A vertical slide is pulled by a closed toothed belt, and this part grips the belt against the slide's bracket. The belt is GT2: 2 mm pitch, 6 wide, 0.6 thick behind the teeth, with teeth 0.75 high.

Datum: the middle of the belt's smooth back at the bracket's lower edge; x toward the slide, z up, and y toward the bracket's flat face, mm. The belt's smooth back lies on that face. The face runs from x -4.5 toward the slide and is 28 high, with 3.4 holes at x 9, z 9 and z 21. The belt's other run, teeth facing this one, begins at y -12. The pulleys' flanges never come within the bracket's height.

The belt is already closed when the part goes in, so it has to enter between the two runs. Peak pull is 56 N, in both directions, and the grip must not slip or creep over 800,000 strokes. Dry indoor air. Quantity: 800 a year.

The belt's teeth should carry the pull, not friction. The jaw therefore has 11 grooves at 2 mm pitch over its 22 mm height, and 56 N comes to about 5 N a tooth.

The grooves are 1.2 mm wide, because a GT2 tooth is about 1.2 mm wide near its root. Their edges are bevelled by 0.15 mm, to clear the fillets at those roots. Square-edged grooves 1 mm wide are 0.2 mm too narrow: in them the belt stands proud of its recess or is pinched at the roots of its teeth. With the bevels each groove is 1.5 mm wide at its mouth, which leaves a flat of 0.5 mm between two grooves. The bevels end 0.1 mm past the belt's edge, 0.9 mm short of the heel. The pointed cutter that makes them must be less than 1.8 mm across, to stay clear of the heel.

The belt lies in a recess 0.6 mm deep, with the grooves 0.75 mm below that, which together match the belt's thickness. Beside it a heel, 10 mm wide, bears straight on the bracket. The screws clamp metal on metal there, so the squeeze on the belt is set by the recess and not by how hard someone tightens.

The body is 4.5 mm thick. That gives the two M3 threads 4.5 mm of length, lets the jaw slip between the runs of the closed belt, and leaves 7.5 mm to the far run.

It is milled from 6061 aluminium. The grooves, recess and holes all lie on one side, so one setup finishes them.

The part in CadQuery (millimetres):

```python
"""Belt jaw, drawn where it sits in the machine: the brief's datum is at x 34, y 6.71, z 268, and the axes point the same ways."""

import math
import cadquery as cq

BELT_PITCH = 2
BELT_W = 6
BELT_BACK = 0.6
PITCH_LINE = 0.254
GROOVE_DEPTH = 0.75
MOTOR_TEETH = 20


def tip_radius(teeth):
    return round(teeth * BELT_PITCH / math.tau - PITCH_LINE, 2)


SLED_BELT_X = 34
BRACKET_Y = tip_radius(MOTOR_TEETH) + BELT_BACK
JAW_SCREWS = [(43, 277), (43, 289)]
JAW_X, JAW_Z, JAW_T = (29.5, 48), (272, 294), 4.5


def side(y):
    """Sketch coordinates x, z; the normal is -y."""
    return cq.Workplane("XZ", origin=(0, y, 0))


def block(xs, ys, zs):
    return (
        cq.Workplane("XY", origin=(xs[0], ys[0], zs[0]))
        .box(xs[1] - xs[0], ys[1] - ys[0], zs[1] - zs[0], centered=False)
    )


def tooth_places(z0, z1):
    return [z0 + 1 + BELT_PITCH * k for k in range(int((z1 - z0) / BELT_PITCH))]


def bevels(xs, y, zs, w, size):
    """Breaks the long edges of grooves w wide, which run along x at each z and open at y."""
    profile = cq.Workplane("YZ", origin=(xs[0], 0, 0))
    for z in zs:
        profile = profile.polyline([
            (y, z - w / 2 - size),
            (y, z + w / 2 + size),
            (y - size, z + w / 2),
            (y - size, z - w / 2),
        ]).close()
    return profile.extrude(xs[1] - xs[0])


JAW_HEEL_X, TOOTH_W, JAW_TOOTH_L = SLED_BELT_X + BELT_W / 2 + 1, 1.2, 9
TOOTH_BEVEL, BEVEL_X = 0.15, (JAW_X[0], SLED_BELT_X + BELT_W / 2 + 0.1)  # clears the fillets at the teeth's roots; ends past the belt, short of the heel
JAW_TEETH = [(JAW_HEEL_X - (JAW_TOOTH_L + TOOTH_W) / 2, z) for z in tooth_places(*JAW_Z)]

teeth = (
    side(BRACKET_Y)
    .pushPoints(JAW_TEETH)
    .slot2D(JAW_TOOTH_L + TOOTH_W, TOOTH_W)
    .extrude(BELT_BACK + GROOVE_DEPTH)
)
screws = side(BRACKET_Y).pushPoints(JAW_SCREWS).circle(3 / 2).extrude(JAW_T)

jaw = (
    block(JAW_X, (BRACKET_Y - JAW_T, BRACKET_Y), JAW_Z)
    .cut(block((JAW_X[0], JAW_HEEL_X), (BRACKET_Y - BELT_BACK, BRACKET_Y), JAW_Z))
    .cut(teeth)
    .cut(bevels(BEVEL_X, BRACKET_Y - BELT_BACK, tooth_places(*JAW_Z), TOOTH_W, TOOTH_BEVEL))
    .cut(screws)
)

result = jaw
```
